This plate closes the lower end of a pool cleaner's suction chamber and holds the rubber diaphragm through which all the water goes. Zero is its pool-side face; positive is into the chamber.

- Body: rigid PVC, bore 67.8 mm, with a shoulder at +9 that narrows to 65.3 mm. From the shoulder toward the pool the bore widens by 0.6° a side, to 68.0 mm at zero. The plate stays in for good.
- Diaphragm: a flange 58 mm across and 6 mm thick, flush with zero. Behind it is a collar of 40.4 mm up to +15, with two sealing ribs of 42.2 mm at +9 and +12.5. The owner pulls it out and pushes a new one in from the pool side.
- A rigid ring 39 mm across, on the diaphragm's far end, must pass through the plate.
- The chamber is at up to 0.3 bar of suction, and the diaphragm's flange pulls inward with 40 N.

Keep below +20. Chlorinated water to 35 °C; 30,000 a year.

Suction pushes the plate into the body with 108 N (0.03 N/mm² on a 67.8 mm bore). It therefore seats against the shoulder at +9, and the cement mainly has to seal. PVC suits solvent cement on a PVC body, and the piece is injection moulded.

The plate is a cup, 6 mm deep, so the diaphragm's flange lies flush. The cup's floor, 2.4 mm thick, takes the 40 N pull on the whole face of the flange.

From the floor a sleeve of 41 mm bore runs to +16, beyond both sealing ribs, and squeezes each by 0.6 mm a side. The bore narrows to 40.8 mm at its far end for draft, so the 39 mm ring passes with 0.9 mm a side. A 0.5 mm chamfer leads the ribs in. The outer skirt is 67.6 mm across at the shoulder and widens with the bore, to 67.8 mm at zero, which leaves 0.1 mm a side for cement. One core forms the cup and the seat.

CAD program (FreeCAD, mm):

```python
"""Inlet plate. A cup that closes the chamber's mouth; the diaphragm's flange lies flush in it."""

import math
import FreeCAD as App
import Part
from FreeCAD import Vector

BORE_DRAFT = 0.6  # degrees, on cores and ribs
LEAD = 0.5  # lead-in chamfers
INLET_R = 33.8
INLET_SKIRT = 9
INLET_WALL = 2.4
SEAT_R, SEAT_L = 20.5, 16
DIA_FLANGE_T = 6


def slope(length, degrees=BORE_DRAFT):
    return length * math.tan(math.radians(degrees))


def outline(points, radii):
    """A polygon with rounded corners; the radii go with the points, 0 for a sharp corner."""
    corners = [Vector(r, 0, z) for r, z in points]
    starts, ends, arcs = [], [], []
    for i, (corner, radius) in enumerate(zip(corners, radii)):
        if not radius:
            starts.append(corner)
            ends.append(corner)
            arcs.append(None)
            continue
        u = (corners[i - 1] - corner).normalize()
        v = (corners[(i + 1) % len(corners)] - corner).normalize()
        half = u.getAngle(v) / 2
        start = corner + u * (radius / math.tan(half))
        end = corner + v * (radius / math.tan(half))
        middle = corner + (u + v).normalize() * (radius / math.sin(half) - radius)
        starts.append(start)
        ends.append(end)
        arcs.append(Part.Arc(start, middle, end).toShape())

    edges = []
    for i, arc in enumerate(arcs):
        if arc:
            edges.append(arc)
        edges.append(Part.LineSegment(ends[i], starts[(i + 1) % len(starts)]).toShape())
    return Part.Face(Part.Wire(edges))


def turned(points, radii):
    """A section of (radius, z) revolved about Z."""
    ring = outline(points, radii).revolve(Vector(0, 0, 0), Vector(0, 0, 1), 360)
    return Part.makeSolid(ring.Shells[0])


cup, back = INLET_R - INLET_WALL, DIA_FLANGE_T + INLET_WALL
plate = turned([(cup + 0.3, 0), (INLET_R + slope(INLET_SKIRT), 0), (INLET_R + slope(LEAD), INLET_SKIRT - LEAD), (INLET_R - 0.3, INLET_SKIRT), (cup, INLET_SKIRT), (cup - 1, back),
                (SEAT_R + INLET_WALL, back), (SEAT_R + INLET_WALL - 0.3, SEAT_L), (SEAT_R - slope(SEAT_L - DIA_FLANGE_T), SEAT_L), (SEAT_R, DIA_FLANGE_T + 1), (SEAT_R + LEAD, DIA_FLANGE_T), (cup, DIA_FLANGE_T)],
               [0, 0, 0, 0, 0, 0, 1.2, 0, 0, 0, 0, 1.2])

result = plate
Part.show(result)
```
